The front cover of a grapple's housing weighs about 17 kg, and one fitter has to screw it on. Please design the lid that closes its top and carries it meanwhile.

Datum: the housing's turning axis; x forward, y across, heights from the ring flange.

- The lid is welded inside the cover, whose front inner face is at x = 390, its sides at y = ±212.5 and its corners at an inner radius of 64 mm.
- It rests at height 363 on two wall tops, each 20 mm wide, from y = 192 to 212, ending at x = 332.
- On each wall top a horn stands 6 mm high, from x = 317 to 325.
- Behind, the housing's top plate ends at x = 278.

Rain and falling grit come from above. 60 a year.

Hanging the cover is the lid's real task: it must drop over the horns and stay while the side screws go in.

It is laser cut from 8 mm S355, welded in and painted. The outline follows the cover's inside with 0.15 mm for the weld. The rear edge at x = 282 stays at least 4 mm off the top plate, so the lid closes most of the gap without touching.

Two notches, open to the sides, take the horns. Each is 10 mm long for an 8 mm horn, which gives 1 mm before and behind, and it reaches 2 mm further inboard than the horn. The fitter lifts the cover just over 6 mm, pushes it back and lets it down. The lid then sits on the last 6 mm of each wall top. At 8 mm thick it stands 2 mm above the horns, so they don't stick out.

CAD program (build123d, mm):

```python
"""Cover lid. x and y are from the housing's turning axis; z = 0 is the lid's underside, 363 mm above the ring flange."""

from math import acos, atan2, cos, degrees, dist, radians, sin
from build123d import *

FIT = 0.15  # root gap between plates that are welded
PLAY = 0.5  # between plates that only meet or are screwed
WALL_Y = 212
WALL_T = 20
HORN_X = 317
HORN_W = 8
COVER_X = 398
COVER_T = 8
COVER_R = 64


def polar(radius, angle, about=(0, 0)):
    return about[0] + radius * cos(radians(angle)), about[1] + radius * sin(radians(angle))


def belt(corners):
    """The face inside a belt laid anticlockwise round circles (x, y, r); r < 0 is hollow, r = 0 a corner."""
    runs = []
    for a, b in zip(corners, corners[1:] + corners[:1]):
        normal = degrees(atan2(b[1] - a[1], b[0] - a[0]) - acos((a[2] - b[2]) / dist(a[:2], b[:2])))
        runs.append((polar(a[2], normal, a), polar(b[2], normal, b), normal))
    edges = []
    for corner, before, after in zip(corners, runs[-1:] + runs, runs):
        if corner[2]:
            sweep = (after[2] - before[2]) % 360 - 360 * (corner[2] < 0)
            edges.append(Edge.make_three_point_arc(before[1], polar(corner[2], before[2] + sweep / 2, corner), after[0]))
        edges.append(Edge.make_line(after[0], after[1]))
    return Face(Wire(edges))


COVER_Y = WALL_Y + PLAY + COVER_T

front, half, radius = COVER_X - COVER_T - FIT, COVER_Y - COVER_T - FIT, COVER_R - FIT
with BuildPart() as lid:
    with BuildSketch():
        add(belt([(282, -half, 0), (front - radius, radius - half, radius), (front - radius, half - radius, radius), (282, half, 0)]))
        with Locations(*((HORN_X + HORN_W / 2, side * WALL_Y) for side in (-1, 1))):
            Rectangle(HORN_W + 2, 2 * WALL_T + 4, mode=Mode.SUBTRACT)
    extrude(amount=COVER_T)

result = lid.part
```
